In a servo motor's brake, 245 N of springs squeeze a friction disc against a fixed plate. That fixed plate is your part.

Datum is the disc's front face, on which the plate bears. The disc is 56 across. Its splined hub, 37 across, turns and reaches forward through the plate. Three spacers, 6 outside with a 3.2 bore, stand behind the plate on a 63 circle at 30, 150 and 270 degrees, and M3 button-head screws clamp it to them from the front. Solder pins begin 5.5 in front of the datum, and screw heads 1.65 high must fit in that space too. The housing bore is 73.5. A plug socket crosses at the top, within 8.7 of the centre line and from 29.4 above the axis.

The disc drags on it with at least 1.7 N m, at its lining's lowest friction of 0.30; allow 2.9 N m, for a friction of 0.5. Dry, 85 C; 10,000 a year.

This is a flat ring with three holes, so it is blanked and pierced from 2.5 mm S235 strip. The friction face is ground, which leaves 2.4 mm; phosphate keeps rust off the rubbing surface.

With 1.65 mm screw heads the plate takes 4.05 of the 5.5 mm available, and about 1.4 stays free before the solder pins.

The 38 mm bore clears the turning hub by 0.5 all round and leaves a friction band 9 mm wide under the disc. The rim is 72 across, so the 63 mm screw circle lies well inside it. Holes of 3.4 pass the M3 screws, which clamp the plate on the spacers. The disc's drag comes to at most 2.9 / (3 x 0.0315) = 31 N at each screw.

At the top a channel 21 wide is cut down to 28.5 above the axis. It frees the plug socket and still stays outside the disc's 28 mm radius.

The part in build123d (millimetres):

```python
"""Brake plate. Its front face lies at z = 0 and its friction face, on the brief's datum, at z = 2.4; y is up."""

import math
from build123d import *

M3_CLEAR = 3.4
BRAKE_D = 72
BRAKE_PCD, SPACER_ANGLE = 63, 30
CHANNEL_W, CHANNEL_FLOOR, CHANNEL_R = 21, 28.5, 2
SLOT_PLAY = 0.15
PLATE_T = 2.4
PLATE_BORE = 38
SPACER_D = 6


def polar(r, degrees):
    return r * math.cos(math.radians(degrees)), r * math.sin(math.radians(degrees))


def ring_of(pcd, count, first=0):
    return [polar(pcd / 2, first + k * 360 / count) for k in range(count)]


SPACER_POINTS = ring_of(BRAKE_PCD, 3, SPACER_ANGLE)


def brake_outline(slots=False):
    """A disc with a channel at the top for the plug socket. The slots are for another part of the brake; this plate has none."""
    with BuildSketch() as sketch:
        Circle(BRAKE_D / 2)
        with Locations((0, CHANNEL_FLOOR)):
            RectangleRounded(CHANNEL_W, CHANNEL_W, CHANNEL_R, align=(Align.CENTER, Align.MIN), mode=Mode.SUBTRACT)
        if slots:
            with PolarLocations(BRAKE_PCD / 2 + SPACER_D / 2 - SLOT_PLAY, 3, SPACER_ANGLE):
                SlotCenterToCenter(SPACER_D, SPACER_D + SLOT_PLAY, mode=Mode.SUBTRACT)
        fillet([v for v in sketch.vertices() if abs(v.Y) > 1 and math.hypot(v.X, v.Y) > BRAKE_D / 2 - 0.01], CHANNEL_R)
    return sketch.sketch


with BuildPart() as part:
    extrude(brake_outline(), PLATE_T)
    Hole(PLATE_BORE / 2)
    with Locations(*SPACER_POINTS):
        Hole(M3_CLEAR / 2)

result = part.part
```
